People lift a filled bath circulator by a grip at each end, so we need 4,000 a year, each for a 250 N upward pull with the fingers 12 mm out from the panel; the back one must also bear 150 N outward. It sits on a flat panel 178 mm wide, directly under the deck's rim, whose lower edge bears 19.5 mm out, and it may stand out 50 mm. One piece must suit both ends: 4 mm below the rim, M3 screws enter it by 5 mm through the front panel, in the middle and 60 mm to each side, and by 6 mm through the back panel, 45 and 72 mm to each side, while a 4 mm thick cap closes each end with two 2.8 mm pegs, 5 mm long, 4.6 mm below the rim and 3.8 and 19 mm out.

Most of the lifting load goes into the deck's rim. The flat top lies under the rim, which takes 250 × 12 / 19.5 = 154 N and leaves 96 N to the screws, at most 32 N each.

One section serves the whole length, so the grip is sawn from an extrusion in 6063-T6, drilled, tapped and powder coated. At 170 mm, with two caps of 4 mm, it matches the panel's width.

Fingers enter from below, where the lip leaves 23 mm to the panel, and pull in the hollow 12 mm out. The section is thinnest there, about 4 mm: 96 × 12 N·mm on 170 × 4² / 6 mm³ gives 2.5 MPa. The lip hangs down 27.5 mm for the outward pull; the rim stops any tipping, so each screw takes 150 / 4 = 38 N.

All seven threads, 7 mm deep, are in every grip, so front and back share one piece. The peg holes are 3 mm wide and 6 mm deep.

The model, in build123d:

```python
"""Grip."""

from build123d import *

PITCH = {3: 0.5, 4: 0.7}
GRIP = [(0, 0), (21.5, 0), (25.5, -13), (28, -27.5), (23, -27.5), (16.5, -7), (12, -3.5), (0, -13)]  # out from the panel, down from the rim
GRIP_FACE = [(22.2, -4), (24.9, -13), (27, -24.5)]  # lies sunk between two lips
GRIP_L = 170
GRIP_PEGS = [(3.8, -4.6), (19, -4.6)]
PEG_D = 3
PEG_L = 5
FRONT_GRIP, BACK_GRIP, GRIP_SCREW_Z, GRIP_THREAD = (-60, 0, 60), (-72, -45, 45, 72), -4, 7
X = Vector(1, 0, 0)
Y = Vector(0, 1, 0)


def front_plane(y):
    """A sketch plane that faces out from the panel, along +Y: its x runs along -X."""
    return Plane((0, y, 0), -X, Y)


def pins(plane, points, d, depth=None):
    """Cylinders on a plane, to cut holes with: to a depth, or right through."""
    with BuildPart() as cutters:
        with BuildSketch(plane), Locations(*points):
            Circle(d / 2)
        extrude(amount=depth or 600, both=not depth)
    return cutters.part


def tapped(plane, points, d, depth):
    """Blind threads along the plane's normal, with the drill's hole three pitches deeper."""
    return pins(plane, points, d, depth) + pins(plane, points, d - PITCH[d], depth + 3 * PITCH[d])


def grip_section():
    with BuildSketch() as section:
        Polygon(*GRIP[::-1], align=None)
        fillet(section.vertices().filter_by(lambda v: v.X > 0), 2)
        with BuildLine():
            ThreePointArc(*GRIP_FACE)
            Polyline(GRIP_FACE[-1], (30, GRIP_FACE[-1][1]), (30, GRIP_FACE[0][1]), GRIP_FACE[0])
        make_face(mode=Mode.SUBTRACT)
    return section.sketch


with BuildPart() as grip:
    with BuildSketch(Plane.YZ):
        add(grip_section())
    extrude(amount=GRIP_L / 2, both=True)
    for s in (-1, 1):
        add(pins(Plane.YZ.offset(s * GRIP_L / 2), GRIP_PEGS, PEG_D, -s * (PEG_L + 1)), mode=Mode.SUBTRACT)
    add(tapped(front_plane(0), [(x, GRIP_SCREW_Z) for x in FRONT_GRIP + BACK_GRIP], 3, GRIP_THREAD), mode=Mode.SUBTRACT)

result = grip.part
```
